A 29.5 kg drone rests on its catapult carriage through two nylon blocks under the belly, and slides off their rubber-faced pads at every launch. Design the replaceable sole for one block.

The block's flat underside is 20 mm wide and 56 mm long. It has two 2.3 mm pilot holes, 9 mm deep and 30 mm apart on its centreline, the rear one 10 mm from the rear edge. Each sole carries up to 600 N, in rain, grit and frost down to -40 °C. Crews change it on site. That makes 120 a year, plus spares.

Grit on the pads would score bare nylon, so the sole is 304 stainless sheet, which also stands the wet without paint. The load is small: 600 N over 18 × 46 mm is about 0.7 MPa. Thickness is therefore there for wear and stiffness, and 2 mm is enough.

The plate is laser-cut 18 mm wide and 46 mm long, so it stays inside the block's edges all round. Its corners are rounded to 5 mm and it is tumbled, so that no burr cuts the rubber as the aircraft leaves. Two 3.4 mm holes, 30 mm apart, pass 2.9 mm tapping screws. Both are countersunk on the pad's side before the plate is tumbled, at 90° to 6.5 mm across. That is 1.55 mm deep, so it fits in the sheet, and countersunk 2.9 × 9.5 mm tapping screws lie flush. On plain holes, pan heads would stand 2.4 mm proud: until the two 5.5 mm heads had sunk into the rubber, they would carry the 600 N alone, at about 13 MPa, they would drag through it at every launch, and once their recesses were worn away crews couldn't undo them. A recess as deep as those heads would go right through 2 mm sheet. The plate is symmetrical, so it fits either side and either way round, with its countersinks toward the pad.

The model, in FreeCAD:

```python
"""Wear plate."""

import FreeCAD as App
import Part
from FreeCAD import Vector

CLEAR = {3: 3.4, 4: 4.5, 5: 5.5, 6: 6.6}  # ISO 273 clearance holes
WEAR_PLATE = (18, 46, 2)
WEAR_SCREWS = (944, 974)
WEAR_SINK = 6.5  # across the 90 degree countersinks, for countersunk 2.9 mm tapping screws


def pierce(shape, points, d):
    for x, y in points:
        shape = shape.cut(Part.makeCylinder(d / 2, WEAR_PLATE[2] + 2, Vector(x, y, -1)))
    return shape


WEAR_HOLES = [(0, y - sum(WEAR_SCREWS) / 2) for y in WEAR_SCREWS]

plate = Part.makeBox(*WEAR_PLATE, Vector(-WEAR_PLATE[0] / 2, -WEAR_PLATE[1] / 2, 0))
corners = [e for e in plate.Edges if abs(e.Vertexes[0].Z - e.Vertexes[-1].Z) > 1]
plate = plate.makeFillet(5, corners)
plate = pierce(plate, WEAR_HOLES, CLEAR[3])
rims = [
    e
    for e in plate.Edges
    if isinstance(e.Curve, Part.Circle)
    and abs(e.Curve.Radius - CLEAR[3] / 2) < 0.01
    and abs(e.CenterOfMass.z - WEAR_PLATE[2]) < 0.01
]
plate = plate.makeChamfer((WEAR_SINK - CLEAR[3]) / 2, rims)  # on the pad's side, so that the heads lie flush

result = plate
Part.show(result)
```
